- Needed: the running track of a floor rail, on which a trolley is pushed by hand a few times a week.
- It's welded on a flat strip 45 wide. Datum: the strip's top face.
- Upright stops close both ends, with inner faces 1,295 apart.
- The wheels have a 90-degree vee, 20 wide at the mouth, whose rims hang 10 below the track's crest. The rims must stay at least 10 above the strip.
- One wheel can press down with 2.1 kN. The track must also guide it sideways.
- Powder settles on everything, and the track gets no grease.
- Two per machine, 200 a year.

A 90-degree vee wheel runs on the outside corner of an ordinary angle laid with its crest up, so no machining is needed. Powder slides off the sloping faces.

I use 30 × 30 × 3 angle in S235, sawn to 1,295 to fill the space between the stops. Standing on its toes, it's (30 + 3) / √2 = 23.3 high, which leaves the rims 13.3 above the strip. A 25 × 25 × 3 angle would be 19.8 high and leave only 9.8, just too little.

The toes meet the strip on their inner edges, so a small open groove remains outside for the weld. The angle is powder coated with the rail, but its running faces are masked, since the wheels would break the paint.

The model, in build123d:

```python
"""Rail angle, drawn about its outside corner: the legs run along +x and +y, the length along z. On the rail it lies crest up, with that corner 23.3 above the strip's top face."""

from build123d import *

RAIL_FRONT, RAIL_BACK = -395, 900  # inner faces of the stops
TRACK_LEG, TRACK_T = 30, 3
RAIL_L = RAIL_BACK - RAIL_FRONT
THROUGH = 3000
PLANES = {"x": Plane.YZ, "y": Plane.XZ, "z": Plane.XY}


def prism(sketch, axis, start=-THROUGH, end=THROUGH, mode=Mode.ADD):
    way = -1 if axis == "y" else 1
    extrude(PLANES[axis].offset(way * start) * sketch, amount=way * (end - start), dir=PLANES[axis].z_dir, mode=mode)


def outline(*corners):
    """A polygon; a corner (u, v, r) is rounded."""
    with BuildSketch() as shape:
        with BuildLine():
            Polyline(*(c[:2] for c in corners), close=True)
        make_face()
        for u, v, radius in (c for c in corners if len(c) == 3):
            fillet(shape.vertices().sort_by_distance((u, v, 0))[0], radius)
    return shape.sketch


def angle_section(long, short, wall):
    return outline((0, 0), (long, 0), (long, wall), (wall, wall), (wall, short), (0, short))


with BuildPart() as angle:
    prism(angle_section(TRACK_LEG, TRACK_LEG, TRACK_T), "z", -RAIL_L / 2, RAIL_L / 2)

result = angle.part
```
